A robot arm in a vending kiosk stands on a plate 134 mm wide and 160 long, and one of these beams supports each long side of it. The beam spans 505 mm between two cross rails, 40 mm high, and its top must be level with theirs to carry a deck sheet. Measured from the front rail, the plate lies from 20 to 180 mm along the beam. A chute on one side and the cabinet's side rail on the other leave 45 mm of width beside the plate. The arm weighs about 10 kg and can react with 63 N m in any direction; the support may let a tool 600 mm away move by 0.5 mm at most. It is dry indoors, with some splashes. 300 are needed a year.

Stiffness decides this beam, since the arm returns to taught positions. I take square steel tube, 40 x 40 x 2, sawn to 505 mm: it matches the rails' height, fits the 45 mm of room, and its flat side gives the plate's edge a straight seam.

Tilted sideways, 63 N m becomes a couple of 362 N on two beams 174 mm apart. At 100 mm from one end that bends a beam with 29 N m, about 8 MPa. It sags 0.03 mm, which moves the tool by some 0.2 mm, well inside the limit. A flat bar would need far more steel for that, and an open channel would twist under a load on one side.

It has no holes. Square saw cuts butt against the rails and are welded, and the beam is coated with the frame.

The part in FreeCAD (millimetres):

```python
"""Arm bearer."""

import FreeCAD as App
import Part
from FreeCAD import Vector

TUBE, TUBE_WALL, TUBE_R = 40, 2, 4
FRONT_POST_Y = 80
MID_POST_Y = 625
FRONT_BAY = MID_POST_Y - FRONT_POST_Y - TUBE


def rounded_bar(width, radius, length):
    """A square bar along z, centred on the axis, with rounded long edges."""
    bar = Part.makeBox(width, width, length, Vector(-width / 2, -width / 2, 0))
    long_edges = [e for e in bar.Edges if abs(e.CenterOfMass.z - length / 2) < 0.001]
    return bar.makeFillet(radius, long_edges)


def make_frame_tube(length):
    outside = rounded_bar(TUBE, TUBE_R, length)
    inside = rounded_bar(TUBE - 2 * TUBE_WALL, TUBE_R - TUBE_WALL, length)
    return outside.cut(inside)


result = make_frame_tube(FRONT_BAY)
Part.show(result)
```
